Closed lower end of a single-acting lift ram, two rams a truck, so 300 a year. It shuts the ram's tube, lets the oil in and stands on the mast's foot plate.

Heights from the foot plate's top, radii from the ram's axis.
- Foot plate: 25 thick, with a 13.5 hole on the axis for an M12 × 40 screw from below.
- Tube: steel, bore 56, outside 65, starts at height 60 and must be centred.
- Oil fitting: M18 × 1.5 taper (DIN 3852 form C) with 12 mm of thread, pointing aft at height 42. It seals in its thread and needs no flat face. The height is fixed by a 36 hole in a beam behind.
- Plunger guide: comes down to rest at height 66. Its underside is hollowed at least 3 mm deep within radius 20.

Pressure is up to 145 bar. The 50 mm plunger then presses 28.5 kN through this part into the foot plate. Flow is about 25 l/min.

At 145 bar the safest end is solid, so this is one piece turned from S355 bar, which also welds well to the tube. It is 65 mm in diameter and 60 mm high, the same outside as the tube, so a weld joins them edge to edge. A spigot of 55.8 × 6 centres the tube's 56 bore, backs the weld and gives the guide its stop at 66.

The oil turns a corner inside. The M18 × 1.5 port goes in from the side at height 42, and an 11 mm hole comes down to meet it, 15 mm off the axis. There it opens under the guide's hollow, so the ram can start from its lowest position.

The foot has an M12 thread 18 mm deep. The screw reaches 15 mm in, and its drilled hole ends about 8 mm below the port, so no oil can escape there. Pressing on the whole foot, 28.5 kN gives only about 10 MPa.

The part in build123d (millimetres):

```python
"""Main ram base."""

import math
from build123d import *

UP = (0, 0, 1)
DOWN = (0, 0, -1)
FORE = (1, 0, 0)
NEAR = (0, -1, 0)
PITCH = {3: 0.5, 4: 0.7, 5: 0.8, 6: 1, 8: 1.25, 10: 1.5, 12: 1.75, 14: 2, 16: 2, 18: 1.5, 20: 2.5, 22: 1.5}  # 18 and 22: oil fittings, DIN 3852
MAIN_STROKE = 2760
MAIN_RAM = dict(rod=50, bore=56, tube=65, thread=64, head=76, stroke=MAIN_STROKE)
RAM_BASE = 60
RAM_SPIGOT = 6
RAM_PORT = 42


def facing(point, way, across=None):
    return Plane(point, across or (NEAR if abs(way[0]) > 0.5 else FORE), way)


def path(corners, closed=False):
    """Lines through corners (u, v) or (u, v, radius)."""
    points, stops = [Vector(c[0], c[1]) for c in corners], []
    for k, (corner, p) in enumerate(zip(corners, points)):
        if len(corner) > 2 and corner[2]:
            a, b = (points[k - 1] - p).normalized(), (points[(k + 1) % len(points)] - p).normalized()
            half = math.acos(a.dot(b)) / 2
            reach = corner[2] / math.tan(half)
            stops.append([p + a * reach, p + (a + b).normalized() * (corner[2] / math.sin(half) - corner[2]), p + b * reach])
        else:
            stops.append([p])
    edges = []
    for here, then in zip(stops, stops[1:] + stops[:closed]):
        if len(here) == 3:
            edges.append(Edge.make_three_point_arc(*here))
        if (then[0] - here[-1]).length > 1e-6:
            edges.append(Edge.make_line(here[-1], then[0]))
    return Wire(edges)


def outline(plane, corners):
    area = sum(a[0] * b[1] - a[1] * b[0] for a, b in zip(corners, [*corners[1:], corners[0]]))
    return plane * Face(path(corners if area > 0 else corners[::-1], True))


def boss(plane, spots, d, height, mode=Mode.ADD):
    with Locations(*(plane.location * Pos(u, v, height / 2) for u, v in spots)):
        Cylinder(d / 2, abs(height), mode=mode)


def holes(plane, spots, d, depth):
    boss(plane, spots, d, depth, Mode.SUBTRACT)


def turned(corners, plane=Plane.XY, mode=Mode.ADD):
    """A profile of (radius, height), revolved about the plane's normal."""
    revolve(plane * outline(Plane.XZ, corners), Axis(plane.origin, plane.z_dir), mode=mode)


def blind(point, way, d, depth):
    """A drilled hole with the drill's point."""
    turned([(0, 0), (d / 2, 0), (d / 2, depth), (0, depth + 0.3 * d)], facing(point, way), Mode.SUBTRACT)


def blind_thread(point, way, d, depth):
    blind(point, way, d - PITCH[d], depth + 2.5 * PITCH[d])
    holes(facing(point, way), [(0, 0)], d, depth)


def ram_base_outline(ram):
    r, spigot, high = ram["tube"] / 2, ram["bore"] / 2 - 0.1, RAM_BASE + RAM_SPIGOT
    return [(0, 0), (r - 1, 0), (r, 1), (r, RAM_BASE), (spigot, RAM_BASE), (spigot, high - 1), (spigot - 1, high), (0, high)]


ram = MAIN_RAM

r, high = ram["tube"] / 2, RAM_BASE + RAM_SPIGOT
with BuildPart() as base:
    turned(ram_base_outline(ram))
    blind_thread((0, 0, 0), UP, 12, 18)
    blind((-15, 0, high), DOWN, 11, high - RAM_PORT)
    blind_thread((-r, 0, RAM_PORT), FORE, 18, r - 13)

result = base.part
```
